Users watch a pipetting robot through this pane in its door. It closes an opening in a curved steel skin, from the inside.

The skin's inner face has a radius of 268.5 mm about a level axis. The opening is 440 mm wide along that axis and covers 46° of the curve. The curve runs on for 6° below the opening and 8° above it; at the sides there is 65 mm of steel. Foam tape, 14 mm wide and 1 mm thick, goes between skin and pane all round and carries it.

It has to be clear, survive a knock from a hand, and take wiping with 70% ethanol for years. The room is at 15 to 30 °C. We fit 200 a year.

Ethanol decides the material. Acrylic is clearer, but bent acrylic crazes when wiped with it. PET stands it and doesn't shatter from a knock, so the pane is 3 mm PET sheet.

The tape sets the radius: 268.5 − 1 = 267.5 mm on the outside. It also sets the overlap. The pane is 468 mm wide and covers 52°, which is 14 mm more than the opening on every side, the full width of the tape. It ends 3° and 5° short of the curve's ends, so it never has to follow a flat.

The sheet is cut flat and then draped hot over a form. Springing a flat sheet into place would need no form, but it would pull on the tape for good. With a single radius the form is just a bent plate, cheap enough for 200 a year. The pane has no holes for cracks to start from. That leaves its cut edges, so they are smoothed before the sheet is bent.

CAD program (build123d, mm):

```python
"""Window. x runs to the front, y to the right and z up, from the robot's origin, not the curve's axis.
That axis lies along y through x = 262, z = 169.8; the pane's middle is at y = 488.5. Angles count upward from the curve's lower end."""

import math
from build123d import *

LEFT = (0, -1, 0)
WIDTH = 775
SHEET = 1.5
HOOD_Y, HOOD_L, HOOD_H = 202, 276, 410
MID = (HOOD_Y + WIDTH) / 2
DOOR_X, DOOR_FRONT, DOOR_LOW, DOOR_R = HOOD_L + 3, 532, 3, 270
DOOR_KINK, DOOR_FALL, DOOR_LIP = 386, 30, 26
DOOR = [(DOOR_FRONT - DOOR_LIP, DOOR_LOW), (DOOR_FRONT, DOOR_LOW), (DOOR_FRONT, HOOD_H - (DOOR_FRONT - DOOR_KINK) * math.tan(math.radians(DOOR_FALL))), (DOOR_KINK, HOOD_H), (DOOR_X, HOOD_H)]
DOOR_CENTRE = (DOOR_FRONT - DOOR_R, DOOR[2][1] - DOOR_R * math.tan(math.radians(45 - DOOR_FALL / 2)))
PANE_HALF = 234
PANE_ARC = (3, 55)
PANE_T = 3
TAPE_T = 1
PANE_R = DOOR_R - SHEET - TAPE_T
outer = PANE_R
inner = PANE_R - PANE_T
arc = PANE_ARC
half = PANE_HALF

centre = DOOR_CENTRE[0], MID, DOOR_CENTRE[1]
with BuildPart() as sector:
    with BuildSketch(Pos(*centre) * Rot(Y=-arc[0])):
        with Locations(((outer + inner) / 2, 0)):
            Rectangle(outer - inner, 2 * half)
    revolve(axis=Axis(centre, LEFT), revolution_arc=arc[1] - arc[0])

result = sector.part
```
